This part is the pipe end of an ultra-high-vacuum valve: it carries the sealing edge of a CF16 flange and leads into the valve. All distances run inward from the flange face.

- Copper gasket: 21.25 mm outside, 16 mm hole, 2 mm thick. CF16 puts the knife edge on an 18.3 mm circle, 0.65 mm behind the face, with a 20° flank.
- A loose bolt ring lies flush with the face, must turn freely and pulls the port against the gasket. Its 21.4 mm recess ends 5.9 mm behind the face; from there its hole is 18.6 mm.
- The valve has an 18 mm socket with its shoulder 21 mm behind the face. The joint must be vacuum-tight, with no pocket trapped on the vacuum side.
- Clear bore at least 15 mm.
- Up to 5 bar absolute inside; baked at 450 °C.
- 1,000 a year.

The edge must cut copper again and again after 450 °C bakes, so I turn the port in one piece from 316LN, a nitrogen-strengthened stainless steel that stays hard enough.

The edge's outer flank slopes 20° from the face and its inner flank 20° from the axis, which leaves a stout 90° edge. The floor inside lies 1.2 mm behind the face, so the copper has 0.55 mm to flow into.

Behind the edge, a 21.3 mm collar fills the ring's recess with 0.05 mm a side, so the ring turns. The collar ends at 5.9 mm, where its back gives the ring a shoulder 1.35 mm wide to pull on.

The stub is 17.95 mm outside and 16 mm inside. It slides into the socket with a 0.3 mm chamfer leading. Its wall of about 1 mm is thin enough to weld from inside the bore, which puts the seam on the vacuum side and leaves no gap there.

The model, in OpenSCAD:

```openscad
// Port. Stub with the CF16 knife edge; z = 0 is the flange face.

$fn = 96;

EDGE = 0.3;
SLIP = 0.05;
CF_RECESS_D = 21.4;
CF_FLOOR = 1.2;
CF_SETBACK = 5.9;
KNIFE_D = 18.3;
KNIFE_DEPTH = 0.65;
KNIFE_ANGLE = 20;
PORT_BORE = 16;
PORT_D = 18;
PORT_L = 21;

// Revolves an outline of [diameter, z] corners about Z.
module turn(corners) {
    rotate_extrude()
        polygon([for (c = corners) [c[0] / 2, c[1]]]);
}

// The weld bead that joins the stub to the valve is not drawn
collar = CF_RECESS_D - 0.1;
slope = tan(KNIFE_ANGLE);

module port() {
    turn([
        [PORT_BORE, CF_FLOOR],
        [KNIFE_D - 2 * (CF_FLOOR - KNIFE_DEPTH) * slope, CF_FLOOR],
        [KNIFE_D, KNIFE_DEPTH],
        [collar, KNIFE_DEPTH + (collar - KNIFE_D) / 2 * slope],
        [collar, CF_SETBACK],
        [PORT_D - SLIP, CF_SETBACK],
        [PORT_D - SLIP, PORT_L - EDGE],
        [PORT_D - SLIP - 2 * EDGE, PORT_L],
        [PORT_BORE, PORT_L]
    ]);
}

port();
```
